A small lidar hangs upside down under the nose of a self-driving floor scrubber. This part holds it and shields it from things that ride up from below. Take the lidar's vertical axis and the underside of the floor plate above it as datums.

The lidar's case is 60 wide, with a flat back 30 mm behind the axis. The back has two M4 threads at ±22 mm, 76 below the plate. The scanning window lies 107 to 124 below the plate and must see ahead and to both sides; the lidar ends at 129. The plate offers four M5 threads at ±18 mm, 50 and 67 behind the axis, and a rib starts at 76. A swinging motor passes underneath, so stay within 155 of the plate. The machine's front guard, lower down, has its face 32 ahead of the axis; stay behind that too. Two 4 mm gussets will be welded behind, centred at ±32 mm. It gets wet and knocked; 400 a year.

I hold the lidar from behind, which keeps the front and sides free for its window. A Z-shaped strip suits that: a foot under the floor plate, a web behind the lidar and a tongue forward beneath it. I cut it from 3 mm S235 by laser, bend it twice and coat it once the gussets are on.

The strip is 72 mm wide, 6 more than the case on each side, which also leaves room for the gussets. The web's front face lies 30 mm behind the axis, flat against the lidar. Its two 4.5 mm holes take the M4 screws from the rear, and four 5.5 mm holes in the foot take the M5 ones. The foot stops 2 mm short of the rib.

The tongue's upper face is 146 mm below the plate, 17 clear of the lidar, and its underside is at 149, above the motor's space. Its front end lies 31 mm ahead of the axis, 1 behind the front guard's face, and is nearly a half circle, so that it has no corners to catch.

The part in build123d (millimetres):

```python
"""Lidar guard.

y runs to the rear and z up. The lidar's axis stands at x = 0, y = 52, and the floor plate's underside lies at z = 295.
"""

import functools
import math
from build123d import *

HALF = 286
FLOOR = 300
FLOOR_T = 5
SKIRT_T = 4
UNDER, INSIDE = FLOOR - FLOOR_T, HALF - SKIRT_T
GUARD = dict(front=20, crown=460, corner=185, half=INSIDE)
LIDAR_Y = 52
LIDAR_GUARD_T = 3
LIDAR_GUARD_HALF = 36
TONGUE_LOW = 146
FRONT_RIB = (128, 272)
ADD, CUT, KEEP = Mode.ADD, Mode.SUBTRACT, Mode.INTERSECT
PX = (1, 0, 0)
PY = (0, 1, 0)
PZ = (0, 0, 1)
NZ = (0, 0, -1)
PLANES = {"x": Plane.YZ, "y": Plane.XZ, "z": Plane.XY}
WAYS = {"x": Vector(PX), "y": Vector(PY), "z": Vector(PZ)}
SIDES = (1, -1)


def corners(points):
    """For each corner of a closed outline: where its rounding starts, its middle, and where it ends."""
    out = []
    for before, here, after in zip([points[-1], *points], points, [*points[1:], points[0]]):
        p, r = Vector(here[:2]), here[2] if len(here) > 2 else 0
        a, b = (Vector(before[:2]) - p).normalized(), (Vector(after[:2]) - p).normalized()
        half = math.acos(max(-1, min(1, a.dot(b)))) / 2
        run = r / math.tan(half) if r > 0 else 0
        out.append((p + a * run, p + (a + b).normalized() * (r / math.sin(half) - r), p + b * run) if run > 1e-6 else (p, p, p))
    return out


def wire(bends):
    edges = []
    for (a, m, b), (c, _, _) in zip(bends, [*bends[1:], bends[0]]):
        edges += [Edge.make_three_point_arc(a, m, b)] if (a - b).length > 1e-6 else []
        edges += [Edge.make_line(b, c)] if (b - c).length > 1e-6 else []
    return Wire(edges)


def outline(points):
    return Face(wire(corners(points)))


def shifted(points, d, closed=False):
    """The line through the points, moved d to its left; the roundings keep their centres."""
    out, n = [], len(points)
    for k, here in enumerate(points):
        p, r = Vector(here[:2]), here[2] if len(here) > 2 else 0
        a = (p - Vector(points[k - 1][:2])).normalized() if k or closed else None
        b = (Vector(points[(k + 1) % n][:2]) - p).normalized() if k < n - 1 or closed else a
        a = a or b
        q = p + Vector(-a.Y - b.Y, a.X + b.X) * (d / (1 + a.dot(b)))
        turn = a.cross(b).Z
        out.append((q.X, q.Y, max(r - math.copysign(1, turn) * d, 0) if abs(turn) > 1e-9 else 0))
    return out


def strip(path, t):
    """The section of bent sheet: one face follows the path, and the metal lies t to its left."""
    return [*path, *reversed(shifted(path, t))]


def prism(points, axis, start, end, mode=ADD):
    """Extrudes an outline in the part being built."""
    face = PLANES[axis] * (points if isinstance(points, Face) else outline(points))
    extrude(Pos(WAYS[axis] * start) * face, end - start, dir=WAYS[axis], mode=mode)


def seat(point, way=PZ):
    """A place whose z axis points the given way."""
    return Plane(point, z_dir=way).location


def holes(d, places, depth, start=1):
    """Holes that go depth into the work under each place."""
    add([place * Solid.make_cylinder(d / 2, depth + start, Plane((0, 0, -depth))) for place in places], mode=CUT)


def under(frame, places):
    return [frame * place for place in places]


def piece(make):
    """Each piece is built once, however many copies it has."""
    return functools.cache(make)


LIDAR_LOW = Pos(0, LIDAR_Y, 193) * Rot(0, 180, 0)
LIDAR_FOOT_SCREWS = [seat((s * 18, y, UNDER - LIDAR_GUARD_T), NZ) for s in SIDES for y in (102, 119)]
LIDAR_BACK = [seat((s * 22, 33, -26), PY) for s in SIDES]


def bend(t):
    """The outside radius of a brake bend in sheet of thickness t."""
    return t + (t if t < 6 else 1.25 * t)


GUARD_BACK, GUARD_FOOT = LIDAR_Y + LIDAR_BACK[0].position.Y, FRONT_RIB[0] - 2


@piece
def make_lidar_guard():
    t, half, tip = LIDAR_GUARD_T, LIDAR_GUARD_HALF, GUARD["front"] + 1
    with BuildPart() as p:
        prism(strip([(tip, TONGUE_LOW), (GUARD_BACK, TONGUE_LOW, bend(t)), (GUARD_BACK, UNDER - t, t), (GUARD_FOOT, UNDER - t)], t), "x", -half, half)
        prism([(-half, tip, half - 1), (half, tip, half - 1), (half, GUARD_FOOT), (-half, GUARD_FOOT)], "z", TONGUE_LOW, UNDER, KEEP)
        holes(5.5, LIDAR_FOOT_SCREWS, t)
        holes(4.5, under(LIDAR_LOW, LIDAR_BACK), t)
    return p.part


result = make_lidar_guard()
```
